This link carries a welding robot's wrist and both wrist motors. Datum: the centre of its rear joint face, x forward. There a hollow steel shaft, which rolls the link ±180° about x, offers a 76 mm pilot 3 mm high, a 4 mm dowel and six M6 threads on an 87 mm circle. The wrist bends ±130° about a cross axis at x = 388 and is 112 mm wide, 115 mm across its front reducer, which begins 72 mm ahead of that axis; within 50 mm of that axis its right side is cut back to 48 mm. Its reducer (62 mm body, 80 mm flange, eight M4 on 71 mm) seats 63 mm to the right; its 78 × 10 mm bearing lies 60 to 70 mm to the left. Two 40 mm square motors, 122 mm long, lie across at x = 84 and 134, 62 mm up, with a belt outside each side of the wrist. A 20 mm torch cable runs along the axis. In a hard stop 180 N acts at x = 593 and 120 N at x = 438. Spatter; 200 a year, as light as possible.

The wrist needs support on both sides and the cable a free way down the middle, so the link is a fork with a hollow root. I cast it in A356 sand moulds: one core forms the slot and the root, which would be slow to mill from solid.

The slot is 116 mm wide as cast, which leaves the wrist 2 mm a side. The front reducer comes between the legs only near full bend, and not with its full width: about 1 mm a side is left. A core can shift by nearly as much, so the machining must be set out from the middle of the slot. Each leg is an open tray, with a 7 mm web beside the wrist and 7 mm walls out to 85 mm, so the belt runs inside the leg and can be reached by taking off a cover. Upright, the fork is bent most where it begins, at x = 173. 

The moment there is 180 × 0.42 + 120 × 0.265 = 107 N m. Two plain webs 97 mm high would carry it at about 5 MPa. Rolled a quarter turn, the same loads bend the legs sideways, and the right one takes all the side thrust, as the left bearing slides. If it took the whole 107 N m, a plain web (97 × 7² / 6 = 792 mm³) would see 136 MPa. The tray's walls raise the section to about 2,470 mm³ and bring that down to 44 MPa, about half of what A356 yields at even without heat treatment.

The motors lie in a chamber across the root, above the cable. The reducer's bore and the larger bearing seat are machined in line from the left, so they share one axis. The bearing seat is 0.5 mm deeper than the ring, which lets it slide instead of loading the reducer.

The model, in CadQuery:

```python
"""Forearm. x forward, y to the left, z up; the origin lies on the roll axis, 237 mm behind the centre of the rear joint face.

J4 is the roll about x, J5 the bend of the wrist.
"""

import math
import cadquery as cq

FOREARM_LENGTH = 625
DRAFT = 1.5
STOCK = 3  # on cast faces that are machined
LEAD_IN = 0.5
RING_PLAY, RING_FLOAT = 0.02, 0.5  # where an outer ring slides in its seat: H7, and the room behind it
DOWEL_PLAY, DOWEL_TRAVEL = 0.03, 1  # across and along a dowel's slot
PITCH = {3: 0.5, 4: 0.7, 5: 0.8, 6: 1, 8: 1.25, 10: 1.5, 12: 1.75, 16: 2}
TAP_DRILL = {3: 2.5, 4: 3.3, 5: 4.2, 6: 5, 8: 6.8, 10: 8.5, 12: 10.2, 16: 14}
CLEAR = {3: 3.4, 4: 4.5, 5: 5.5, 6: 6.6, 8: 9, 10: 11, 12: 13.5, 16: 18}
DRILL_POINT = 0.3  # length of a 118 degree point, in diameters


def polar(radius, angle):
    return radius * math.cos(math.radians(angle)), radius * math.sin(math.radians(angle))


def corners(*points):
    """An anticlockwise polygon (u, v, radius) as the circles of its corners; a hollow corner gets a negative radius."""
    circles = []
    for before, (u, v, radius), after in zip(points[-1:] + points[:-1], points, points[1:] + points[:1]):
        back, ahead = (cq.Vector(p[0] - u, p[1] - v, 0).normalized() for p in (before, after))
        reach = radius / math.sin(back.getAngle(ahead) / 2)
        centre = cq.Vector(u, v, 0) + (back + ahead).normalized() * reach
        circles.append((centre.x, centre.y, math.copysign(radius, ahead.cross(back).z)))
    return circles


def grown(circles, by):
    return [(u, v, radius + by) for u, v, radius in circles]


def arcs(circles):
    """Start, middle and end of the arc on each circle, where a taut band runs anticlockwise round them all."""
    normals = [math.atan2(b[1] - a[1], b[0] - a[0]) - math.acos((a[2] - b[2]) / math.dist(a[:2], b[:2])) for a, b in zip(circles, circles[1:] + circles[:1])]
    found = []
    for (u, v, radius), arrive, leave in zip(circles, normals[-1:] + normals[:-1], normals):
        sweep = (leave - arrive) % math.tau - math.tau * (radius < 0)
        found.append([(u + radius * math.cos(t), v + radius * math.sin(t)) for t in (arrive, arrive + sweep / 2, arrive + sweep)])
    return found


def outline(circles, workplane):
    if len(circles) == 1:
        u, v, radius = circles[0]
        return workplane.moveTo(u, v).circle(radius)
    bends = arcs(circles)
    sketch = workplane.moveTo(*bends[0][0])
    for bend, following in zip(bends, bends[1:] + bends[:1]):
        sketch = sketch.threePointArc(bend[1], bend[2]).lineTo(*following[0])
    return sketch.close()


def block(x0, x1, y0, y1, z0, z1):
    return cq.Workplane(origin=(x0, y0, z0)).box(x1 - x0, y1 - y0, z1 - z0, centered=False)


def turned(face, profile, points=((0, 0),)):
    """Bodies of revolution from (radius, height) points, set on a face."""
    body = cq.Workplane("XZ").polyline(profile).close().revolve(360, (0, 0, 0), (0, 1, 0)).val()
    return face.pushPoints(points).eachpoint(lambda at: body.moved(at), True)


def fitted(face, diameter, depth):
    """An H7 bore, with a lead-in at its mouth."""
    wall = diameter / 2
    return turned(face, [(0, 0), (wall + LEAD_IN, 0), (wall, -LEAD_IN), (wall, -depth), (0, -depth)])


def tapped(face, points, size, depth):
    """Blind holes, tapped to depth."""
    wall, drill, drilled = size / 2, TAP_DRILL[size], depth + 3 * PITCH[size]
    profile = [(0, 0), (wall, 0), (wall, -depth), (drill / 2, -depth), (drill / 2, -drilled), (0, -drilled - DRILL_POINT * drill)]
    return turned(face, profile, points)


def drafted(circles, y, depth, edge=0):
    """A casting's prism: a side view, widest at y, with draft over its depth to the right (to the left if negative) and a rounded end."""
    half = outline(circles, cq.Workplane("XY")).extrude(abs(depth), taper=DRAFT)
    if edge:
        half = half.faces(">Z").edges().fillet(edge)
    if depth < 0:
        half = half.mirror("XY")
    return half.rotate((0, 0, 0), (1, 0, 0), 90).translate((0, y, 0))


OUTPUT_DOWEL = (4, 10, 4)
BEND_OUTER = 80
BEND_CIRCLE = 71
BEND_BODY = 62


def belt_centres(pitch, teeth, first, second):
    """The distance between two pulleys of first and second teeth under a belt of so many teeth."""
    free = pitch * (teeth - (first + second) / 2) / 4
    return free + math.sqrt(free**2 - (pitch * (second - first) / math.pi) ** 2 / 8)


ROLL_ZERO, ROLL_ZERO_PIN, ROLL_ZERO_LENGTH = 67.5, 4, 8  # at home a gauge pin lies in two grooves in line, on top of this link and of the housing behind it
ROOT_X, ROOT_RADIUS, ROOT_FLANGE, MOUTH_RADIUS, MOUTH_TOP = 237, 67, 19, 53, 34
LEG_FACE = 85
LEG_WALL = 7
TIP_RADIUS = 55
SLOT_HALF, SLOT_START, SLOT_EDGE, CHAMBER_FLOOR, MOTOR_PAD = 58, 410, 8, 65, 62
LEG_OUTLINE = [(278, 29, 16), (332, -90, -100), (562, -123, -80), (FOREARM_LENGTH, 0, TIP_RADIUS), (590, 134, -80), (385, -57, 150), (280, 75, 18)]
ROOT_PROFILE = corners((232.5, -74, 6), (266, -74, 8), (332, -6, 90), (392, 14, 6), (392, 72, 6), (232.5, 72, 6))
ROOT_FLARE = [(0, 0, ROOT_RADIUS - 1), (105, -22, -38), (80, 20, 3), (-80, 20, 3), (-105, -22, -38)]
COVER_SCREWS = [(270, 22), (271, 84), (428, 79), (520, 61), (612, 47), (672, -7), (598, -41), (480, -17), (372, 11)]
WRIST_BELT_PITCH, WRIST_PULLEY_TEETH, BEND_BELT_TEETH, TWIST_BELT_TEETH = 3, 30, 237, 204
WRIST_MOTOR_Z = 62
BEND_CENTRES, TWIST_CENTRES = (belt_centres(WRIST_BELT_PITCH, teeth, WRIST_PULLEY_TEETH, WRIST_PULLEY_TEETH) for teeth in (BEND_BELT_TEETH, TWIST_BELT_TEETH))
BEND_MOTOR_X, TWIST_MOTOR_X = (FOREARM_LENGTH - math.sqrt(centres**2 - WRIST_MOTOR_Z**2) for centres in (BEND_CENTRES, TWIST_CENTRES))
BEND_SEAT_Y, BEND_BOSS_Y, BEND_BOSS_RADIUS = -63, -50, 47
TRUNNION_BEARING = (60, 78, 10)  # its outer ring slides, as the reducer takes the thrust
TRUNNION_BEARING_Y = 60
ROOT_PILOT, ROOT_PILOT_DEPTH, ROOT_BORE, ROOT_WEB, ROOT_SCREW_CIRCLE = 76, 3, 67, 16, 87
ROOT_SCREWS = [polar(ROOT_SCREW_CIRCLE / 2, angle) for angle in (35, 145, 195, 245, 295, 345)]  # where a driver reaches them through the mouth
ROOT_DOWEL = (-ROOT_SCREW_CIRCLE / 2, 0)
BEND_ZERO = (33, 30)  # from the J5 axis, seen from the left
SOCKET_ASIDE, SOCKET_Z, WRIST_SOCKET_SCREWS = 13, 29, [(-18, 0), (18, 0)]  # each wrist motor is plugged in under the other leg's cover
LEAD_WAYS, LEAD_WAY = [(284.5, 30.5), (399.5, -33.5)], (23, 33)  # where the leads come up from the mouth to the motors


def on_bend(y):
    return FOREARM_LENGTH, y, 0


def side(x, y, z):
    """A side view's workplane: x to the right, z up; its normal points to the robot's right."""
    return cq.Workplane("XZ", origin=(x, y, z))


def front(x):
    return cq.Workplane("YZ", origin=(x, 0, 0))


# the legs, with the wrist's slot between them
face, rear = LEG_FACE + STOCK, ROOT_X - 4.5
leg_circles = grown(LEG_OUTLINE, LEG_FACE * math.tan(math.radians(DRAFT)))
legs = drafted(leg_circles, 0, face).union(drafted(leg_circles, 0, -face))
slot = outline([(SLOT_START + SLOT_HALF, 0, SLOT_HALF - 0.5), (FOREARM_LENGTH + 160, 0, SLOT_HALF + 0.5)], cq.Workplane(origin=(0, 0, -70))).extrude(172)
slot_edges = cq.selectors.BoxSelector(
    (SLOT_START, -SLOT_HALF - 2, -150), (FOREARM_LENGTH + 100, SLOT_HALF + 2, 150), boundingbox=True
) - cq.selectors.ParallelDirSelector(cq.Vector(0, 0, 1))
legs = legs.cut(slot).edges(slot_edges).fillet(SLOT_EDGE)

# the root
root = (
    front(rear - 5).circle(ROOT_RADIUS).extrude(170)
    .union(outline(ROOT_FLARE, front(270)).extrude(130))
    .intersect(drafted(ROOT_PROFILE, 0, face).union(drafted(ROOT_PROFILE, 0, -face)))
)

# the boss of the J5 reducer
boss = side(*on_bend(BEND_BOSS_Y)).circle(BEND_BOSS_RADIUS - 1).extrude(SLOT_HALF + 3 + BEND_BOSS_Y).faces(">Y").edges().fillet(3)

# the chambers under the covers, round the bosses of the cover screws
depth = face + 1 - CHAMBER_FLOOR
left_chamber = drafted(grown(LEG_OUTLINE, -LEG_WALL), face + 1, depth, edge=2)
for x, z in COVER_SCREWS:
    left_chamber = left_chamber.cut(drafted([(x, z, 7)], CHAMBER_FLOOR - 1, -depth * 1.2))
right_chamber = left_chamber.mirror("XZ")
trunnion_boss = drafted([(FOREARM_LENGTH, 0, TIP_RADIUS - 4)], CHAMBER_FLOOR - 1, CHAMBER_FLOOR - 1 - (TRUNNION_BEARING_Y + TRUNNION_BEARING[2] + 2))
left_chamber = left_chamber.cut(trunnion_boss)

casting = legs.union(root).union(boss).cut(left_chamber).cut(right_chamber)

# what the cores leave hollow
mouth = front(ROOT_X + ROOT_FLANGE).circle(MOUTH_RADIUS).extrude(200).intersect(block(0, 500, -70, 70, -70, MOUTH_TOP))
motors = block(271, 405, -SLOT_HALF + 3, SLOT_HALF - 3, MOUTH_TOP + 5.5, 86).edges().fillet(3)
casting = casting.cut(mouth).cut(motors)
for x, y in LEAD_WAYS:
    lead = block(x - LEAD_WAY[0] / 2, x + LEAD_WAY[0] / 2, y - LEAD_WAY[1] / 2, y + LEAD_WAY[1] / 2, 10, 74).edges().fillet(6)
    casting = casting.cut(lead)
casting = casting.cut(front(rear - 5).circle(30).extrude(ROOT_FLANGE + 12))


def motor_seat(x):
    """Pad, window and plate screws of a wrist motor, on the right leg."""
    return [
        side(x, -MOTOR_PAD, WRIST_MOTOR_Z).rect(80, 42).extrude(LEG_FACE - MOTOR_PAD).edges("|Y").fillet(5),
        side(x, -MOTOR_PAD + 9, WRIST_MOTOR_Z).rect(48, 42).extrude(9).edges("|Y").fillet(4.5),
        side(x, -MOTOR_PAD, WRIST_MOTOR_Z).rarray(58, 22, 2, 2).circle(4 / 2).extrude(-8),
    ]


def socket_seat(x):
    """Lead window and socket screws, on the right leg."""
    return [
        side(x, -CHAMBER_FLOOR + 11, WRIST_MOTOR_Z).rect(56, 28).extrude(11).edges("|Y").fillet(8.5),
        tapped(side(x, -CHAMBER_FLOOR, SOCKET_Z), WRIST_SOCKET_SCREWS, 3, 7),
    ]


cover_cuts = [
    outline(grown(LEG_OUTLINE, 2), side(0, -LEG_FACE, 0)).extrude(STOCK + 1),
    tapped(side(0, -LEG_FACE, 0), COVER_SCREWS, 4, 9),
]
right_cuts = cover_cuts + motor_seat(BEND_MOTOR_X) + socket_seat(TWIST_MOTOR_X + SOCKET_ASIDE)
left_cuts = cover_cuts + motor_seat(TWIST_MOTOR_X) + socket_seat(BEND_MOTOR_X - SOCKET_ASIDE)

root_cuts = [
    # root face, bore and pilot
    front(ROOT_X).circle(ROOT_RADIUS + 3).extrude(-6),
    front(ROOT_X).circle(ROOT_BORE / 2).extrude(ROOT_FLANGE + 1),
    fitted(cq.Workplane("ZY", origin=(ROOT_X, 0, 0)), ROOT_PILOT, ROOT_PILOT_DEPTH + 1),
    # J4 zero groove
    front(ROOT_X).center(0, ROLL_ZERO).circle(ROLL_ZERO_PIN / 2).extrude(ROLL_ZERO_LENGTH),
    # roll shaft screws and the face for their heads
    front(ROOT_X).pushPoints(ROOT_SCREWS).circle(CLEAR[6] / 2).extrude(ROOT_FLANGE),
    front(ROOT_X + ROOT_WEB).circle((ROOT_SCREW_CIRCLE + 13) / 2).extrude(ROOT_FLANGE - ROOT_WEB + 1),
    # dowel slot
    front(ROOT_X).center(*ROOT_DOWEL).slot2D(OUTPUT_DOWEL[0] + DOWEL_PLAY + DOWEL_TRAVEL, OUTPUT_DOWEL[0] + DOWEL_PLAY).extrude(OUTPUT_DOWEL[2] + 1),
]

bearing_face = TRUNNION_BEARING_Y + TRUNNION_BEARING[2]
bend_cuts = [
    # J5 flange seat, body bore and flange screws
    side(*on_bend(BEND_SEAT_Y)).circle((BEND_OUTER + 2) / 2).extrude(LEG_FACE + BEND_SEAT_Y),
    fitted(side(*on_bend(BEND_SEAT_Y)), BEND_BODY, BEND_BOSS_Y - BEND_SEAT_Y + 1),
    side(*on_bend(BEND_SEAT_Y)).polarArray(BEND_CIRCLE / 2, 22.5, 360, 8).circle(4 / 2).extrude(BEND_SEAT_Y - BEND_BOSS_Y),
    # bearing face, shoulder and seat
    side(*on_bend(bearing_face)).circle((TRUNNION_BEARING[1] + 4) / 2).extrude(bearing_face - LEG_FACE),
    side(*on_bend(SLOT_HALF - 1)).circle((TRUNNION_BEARING[1] - 5) / 2).extrude(-TRUNNION_BEARING[2] - 3),
    fitted(cq.Workplane("ZX", origin=on_bend(bearing_face)), TRUNNION_BEARING[1] + RING_PLAY, TRUNNION_BEARING[2] + RING_FLOAT),
    # J5 zero hole
    side(*on_bend(bearing_face + 3)).center(BEND_ZERO[0], -BEND_ZERO[1]).circle(4 / 2).extrude(bearing_face + 4 - SLOT_HALF),
]

result = casting
for cut in root_cuts + right_cuts + [cut.mirror("XZ") for cut in left_cuts] + bend_cuts:
    result = result.cut(cut, clean=False)
```
